Four such rods in every stamping machine, 1,600 a year, carry the sprung seal holders up and down through a 16 mm stroke. Measured down from the underside of the driven yoke with the head raised: the yoke has a 6 mm socket reaching 6 mm up, with an M3 screw entering from above through 4 mm more; a fixed bronze bush, bore 6.00, runs from 18 to 34 mm; a coil spring 8.5 mm outside pushes up against a stop at 36.7 mm with up to 17 N; and the holder, bored 6 mm, hangs by a face at 56.5 mm inside a recess 9.5 mm in diameter. The holder's underside is at 62 mm, closed by the seal, and must be free to rise 3 mm along the rod. Stall at mid-stroke can load a rod with 35 N, and with far more near dead centre.

Running in a bush calls for a round, smooth, straight rod, and the loads are small: 35 N on the weakest groove, 4 mm in diameter, is under 3 MPa, which leaves ample room for more near dead centre. So the material is chosen for cutting, not strength: free-cutting steel, turned from quarter-inch bar and ground centreless to 5.96 mm, which leaves 0.04 mm in the bush.

Shoulders would stop it passing through bush and holder. Both stops are therefore E-clips in grooves: one for the spring, one under the holder's hanging face. The clip's 9 mm outside fits the 9.5 mm recess.

The length is 65 mm. It fills the socket above, and its lower end stays 3 mm above the holder's underside, exactly the rise that is asked for. The top is tapped M3, 8 mm deep, so the yoke's screw pulls the rod hard into its socket. Both ends have 0.4 mm chamfers to enter the bush without scoring it.

CAD program (build123d, mm):

```python
"""Seal rod, upright, with its lower end on z = 0; the yoke's underside lies at z = 59.

ROD_Z, HOLDER_Z and SPRING_CLIP_Z are heights above the desk with the head raised. BARS lists the machine's other round bars too; only "seal rod" is built here.
"""

from build123d import *

PLATE = 2
M3 = 3
LEAD_IN = 0.4  # chamfers on bores and shaft ends
CLIPS = {3.2: (7, 0.6), 4: (9, 0.7), 7: (14, 0.9)}  # DIN 6799 by groove: outside diameter, thickness
END_PLAY = 0.3  # at each E-clip that lies beside a folded sheet
SIDES = (-1, 1)
BAY = 140  # from the middle to each side plate
WALL = BAY + PLATE  # the side plates' outer faces
TYRE_X = 40
SHAFT_D = 8
SHAFT_END = 164
SHAFT_STUB = 147
BEARING_FLANGE = 1.1
CLIP_X = WALL + BEARING_FLANGE + END_PLAY
PICK_HUB_L = 34
PINCH_L = 20
AXLE_D = 5
AXLE_PLAY = 0.08
AXLE_CLIP = TYRE_X + PINCH_L / 2 + 0.25
DRAWER_HALF = 107
PIN_D = 4
PAD_W = 36
PAD_BRACKET_HALF = PAD_W / 2 + 0.5 + PLATE
ROD_D = 6
ROD_PLAY = 0.04
ROD_Z = 188
ROD_L = 65
ROD_THREAD = 8
HOLDER_Z = 185
HOLDER_SINK = (9.5, 5.5)
SPRING_CLIP_Z = 210.3


def ring(outside, bore, z0, z1):
    with BuildPart() as tube:
        with BuildSketch(Plane.XY.offset(z0)):
            Circle(outside / 2)
            if bore:
                Circle(bore / 2, mode=Mode.SUBTRACT)
        extrude(amount=z1 - z0)
    return tube.part


def groove(clip, face, way):
    """The groove (diameter, from, to) of an E-clip that bears on face and lies toward way."""
    return (clip, *sorted((face, face + way * (CLIPS[clip][1] + 0.05))))


SHAFT_GROOVES = [groove(7, side * CLIP_X, side) for side in SIDES]
HUB_CLIP = PICK_HUB_L / 2 + 0.2
BARS = {
    "long shaft": (SHAFT_D, -SHAFT_END, SHAFT_END, SHAFT_GROOVES),
    "short shaft": (SHAFT_D, -SHAFT_STUB, SHAFT_END, SHAFT_GROOVES + [groove(7, side * HUB_CLIP, side) for side in SIDES]),
    "pinch axle": (AXLE_D - AXLE_PLAY, -AXLE_CLIP - 3, AXLE_CLIP + 3, [groove(4, side * AXLE_CLIP, side) for side in SIDES]),
    "lift rod": (PIN_D, -DRAWER_HALF - 3, DRAWER_HALF + 3, [groove(3.2, side * (DRAWER_HALF + END_PLAY), side) for side in SIDES]),
    "door rod": (PIN_D, -WALL - 3, WALL + 3, [groove(3.2, side * (WALL + END_PLAY), side) for side in SIDES]),
    "pad pin": (PIN_D, -PAD_BRACKET_HALF - 3, PAD_BRACKET_HALF + 3, [groove(3.2, side * (PAD_BRACKET_HALF + END_PLAY), side) for side in SIDES]),
    "seal rod": (ROD_D - ROD_PLAY, 0, ROD_L, [groove(4, HOLDER_Z + HOLDER_SINK[1] - ROD_Z, -1), groove(4, SPRING_CLIP_Z - ROD_Z, 1)]),
}


def round_bar(name):
    """One of BARS along z, with its grooves and chamfered ends."""
    d, start, end, grooves = BARS[name]
    with BuildPart() as bar:
        add(ring(d, 0, start, end))
        chamfer(bar.edges().filter_by(GeomType.CIRCLE), LEAD_IN)
        for root, z0, z1 in grooves:
            add(ring(d + 1, root, z0, z1), mode=Mode.SUBTRACT)
    return bar.part


with BuildPart() as rod:
    add(round_bar("seal rod"))
    with Locations((0, 0, ROD_L)):
        Hole(M3 / 2, ROD_THREAD)
    with Locations((0, 0, ROD_L - ROD_THREAD)):
        Hole(1.25, 2)

result = rod.part
```
